People bump into the front of a cleaning robot, where a depth camera stands out of the shell to watch the floor; this part covers it. The shell's wall there is flat and leans back 13°. From the centre of its opening, 86 mm wide and 44 mm high, the camera is 82 mm wide, reaches 21 mm down and 7 mm up, and stands 12 mm proud. Its window lies 14 to 21 mm below the centre and looks 52° downward from the wall's normal; it must see out freely. Two 2.9 mm screws come through the wall from inside, 52 mm either side, and reach 8 mm past it. The folded handle's bar lies 22 mm off the wall. It is in plain view, is wiped with cleaning agents, and 2,000 are made a year.

Between a camera 12 mm proud and a bar at 22 mm, I set the height at 19 mm. With a 2.5 mm wall that leaves 4.5 mm over the camera and 3 mm under the bar.

All four sides slope, from 150 x 56 mm at the wall to 96 x 26 mm in front, with 5 mm rounding, so a leg or a cloth slides off. The slope also faces the way the camera looks. The slit, 92 x 10 mm, lies wholly in the lower slope, in front of the camera's window, and can be formed straight along the mould's opening. In an upright side it would need a slide. The camera's window sets its size: the window is 11 mm high along its slant, and a slit of 76 x 7 mm, centred 19 mm below the middle, would leave only 7.6 mm of that open straight ahead and be narrower than the camera. So I centre the larger slit 19.5 mm below the middle. It clears the window across the camera's full 82 mm, which is the length between its round ends, and still lies in the slope, between the bosses.

PC-ABS takes knocks and gives a clean visible face. Two 6.4 mm bosses inside take the screws from behind, so none shows.

CAD program (CadQuery, mm):

```python
"""Hood. The origin is the centre of the wall's opening, on the outer face; y runs up the wall, z out of it."""

import cadquery as cq

THIN_WALL = 2.5
DRAFT = 1
SMALL_BOSS, SMALL_PILOT = 6.4, 2.3  # for 2.9 tapping screws
SIDES = (1, -1)
HOOD_BASE = (150, 56)
HOOD_TOP = (96, 26)
HOOD_RISE = 19
HOOD_SCREW_X = 52
HOOD_SLIT = (92, 10)  # clears the camera's window, 82 wide and 11 high along its slant


def hood_shape(inset):
    sections = []
    for size, rise, r in ((HOOD_BASE, 0, 6), (HOOD_TOP, HOOD_RISE, 9)):
        less = (0.3, 0.5) if rise else (1.7, 1.3)
        section = (
            cq.Sketch()
            .rect(size[0] - 2 * less[0] * inset, size[1] - 2 * less[1] * inset)
            .vertices()
            .fillet(r - inset / 2)
            .reset()
        )
        sections.append(section.moved(cq.Location(cq.Vector(0, 0, rise and rise - inset))))
    return cq.Workplane("XY").placeSketch(*sections).loft(ruled=True)


screws = [(s * HOOD_SCREW_X, 0) for s in SIDES]

bosses = cq.Workplane("XY").pushPoints(screws).circle(SMALL_BOSS / 2).extrude(HOOD_RISE, taper=-DRAFT)
room = hood_shape(THIN_WALL).cut(bosses)

pilots = cq.Workplane("XY").pushPoints(screws).circle(SMALL_PILOT / 2).extrude(12.5)
slit = (
    cq.Workplane("XY", origin=(0, -(HOOD_BASE[1] + HOOD_TOP[1]) / 4 + 1, 0))
    .slot2D(*HOOD_SLIT)
    .extrude(HOOD_RISE, taper=DRAFT)
)

hood = hood_shape(0).faces(">Z").edges().fillet(5).cut(room).cut(pilots).cut(slit)

result = hood
```
